- Needed: 50 a year, one for each side of a bridge saw for stone.
- Job: carry the runway on which the saw's bridge rolls, and tie the post tops together.
- Datum: front face of the front post, at the height of the post tops.
- Posts 200 mm wide support it at 0 to 200, 1,260 to 1,460 and 2,200 to 2,400 mm.
- The runway above reaches from -300 to 3,400 mm. It stands on feet at 450, 1,300, 2,150 and 3,000 mm.
- Worst load: 15.3 kN down on the rearmost foot, with the bridge parked.
- One side face takes an oil pump by two M8 screws, at 2,725 and 2,875 mm and 100 mm up, and an M6 earth screw at 2,560 mm, 65 mm up.
- Wet, abrasive surroundings.

The hard case is the overhang: the rearmost foot stands 600 mm behind the last post. A 200 x 200 x 6 tube has a section modulus of about 284,000 mm³, so 15.3 kN x 600 mm gives 32 MPa. Taken as clamped at the post, the tube dips about 0.2 mm at that foot. The 200 mm width also matches the posts below.

The beam is S355 tube sawn to 3,700 mm, the full length of the runway. It is welded to the posts and galvanised with the frame. Four 40 mm holes in the underside, two side by side 40 mm from each end, pass zinc and air and later drain the tube.

The pump and earth threads are tapped straight through the 6 mm wall. Both beams get them, so one drawing serves left and right, and the holes on one beam stay unused.

The part in build123d (millimetres):

```python
"""Side beam."""

from collections import namedtuple
from build123d import *

UP = (0, 0, 1)
RIGHT = (1, 0, 0)
LEFT = (-1, 0, 0)
SIDES = (1, -1)
SILL = (200, 120, 5)
SIDE_BEAM = (200, 200, 6)
VENT, SMALL_VENT, DRAIN, VENT_END, VENT_EDGE = 40, 25, 14, 40, 45  # holes in galvanised and in painted tubes, and their distance from end and side
FRAME_X = 2420
POST_TOP = 1635
FRAME_OUT = FRAME_X + SILL[0] / 2
WAY_ENDS = (-300, 3400)  # side beams and runways
EARTH_LUG = 1.5
OIL_PUMP_AT = (FRAME_OUT, 2800, POST_TOP + SIDE_BEAM[1] / 2)
HANG = (Align.CENTER, Align.CENTER, Align.MAX)
PITCH = {3: 0.5, 5: 0.8, 6: 1, 8: 1.25, 10: 1.5, 12: 1.75, 16: 2, 20: 2.5, 24: 3}


def front(y=0):
    """Sketch in x and z; it extrudes to the front."""
    return Plane.XZ.offset(-y)


def hollow(plane, tube, centre=(0, 0)):
    """The section of a cold-formed tube."""
    width, height, wall = tube
    with BuildSketch(plane) as sketch:
        with Locations(centre):
            RectangleRounded(width, height, 2 * wall)
            RectangleRounded(width - 2 * wall, height - 2 * wall, wall, mode=Mode.SUBTRACT)
    return sketch.sketch


def aimed(point, way):
    """A place at the point whose -z runs along the way."""
    return Plane(Vector(point), z_dir=-Vector(way)).location


def where(place, *point):
    return (place * Pos(*point)).position


def holes(points, way, d, depth, start=0):
    with Locations(*[aimed(Vector(p) + Vector(way) * start, way) for p in points]):
        Cylinder(d / 2, depth, align=HANG, mode=Mode.SUBTRACT)


class Fixing(namedtuple("Fixing", "standard d length way grip points")):
    """A pattern of like screws: where their heads bear, the way they point, and the thickness that they clamp."""

    @property
    def places(self):
        return [aimed(p, self.way) for p in self.points]

    @property
    def thread_depth(self):
        return self.length - self.grip + 2 * PITCH[self.d]

    def at(self, *places):
        """The same pattern on each of some like-turned places."""
        way = where(places[0], *self.way) - places[0].position
        return self._replace(way=tuple(way), points=[tuple(where(place, *p)) for place in places for p in self.points])

    def mirrored(self):
        return self._replace(way=(-self.way[0], *self.way[1:]), points=[(-x, y, z) for x, y, z in self.points])

    def both_sides(self):
        return self.places + self.mirrored().places

    def threads(self, depth=None):
        """Its tapped holes, as a bought unit lists them."""
        along = lambda p, s: tuple(Vector(p) + Vector(self.way) * s)
        return [{"male": False, "d": self.d, "pitch": PITCH[self.d], "from": along(p, self.grip), "to": along(p, self.grip + (depth or self.thread_depth))} for p in self.points]


def tapped(fixing, depth=None):
    """Tapped through a wall of that depth, or as deep as the screw needs in a bought unit."""
    holes(fixing.points, fixing.way, fixing.d, depth or fixing.thread_depth, fixing.grip)


CAP_SCREW = "ISO4762"


def earth_screw(point, way):
    """A link's own earth stud, on a face that is kept free of paint"""
    return Fixing(CAP_SCREW, 6, 10, way, EARTH_LUG, [tuple(Vector(point) - Vector(way) * EARTH_LUG)])


OIL_PUMP_SCREWS = Fixing(CAP_SCREW, 8, 16, LEFT, 6, [(6, s * 75, 0) for s in SIDES])
FRAME_EARTH = earth_screw((FRAME_OUT, 2560, 1700), LEFT)


def vents(tube, ends, across, way, zinc=True):
    """Holes at a tube's ends. Zinc and air pass by one, or two in a wide face, as in ISO 14713-2; a painted tube has a drain."""
    width, _, wall = tube
    spread = [s * (width / 2 - VENT_EDGE) for s in SIDES] if zinc and width >= 200 else [0]
    d = DRAIN if not zinc else VENT if width >= 100 else SMALL_VENT
    holes([Vector(end) + Vector(across) * u for end in ends for u in spread], way, d, wall)


def lengthwise_tube(tube, y0, y1, zinc=True):
    """A tube along Y that stands on z = 0, vented at both ends."""
    with BuildPart() as beam:
        extrude(hollow(front(y1), tube, (0, tube[1] / 2)), y1 - y0)
        vents(tube, [(0, y, 0) for y in (y0 + VENT_END, y1 - VENT_END)], RIGHT, UP, zinc)
    return beam.part


with BuildPart() as beam:
    add(lengthwise_tube(SIDE_BEAM, *WAY_ENDS))
    for screws in (FRAME_EARTH, OIL_PUMP_SCREWS.at(Pos(*OIL_PUMP_AT))):
        tapped(screws.at(Pos(-FRAME_X, 0, -POST_TOP)), SIDE_BEAM[2])

result = beam.part
```
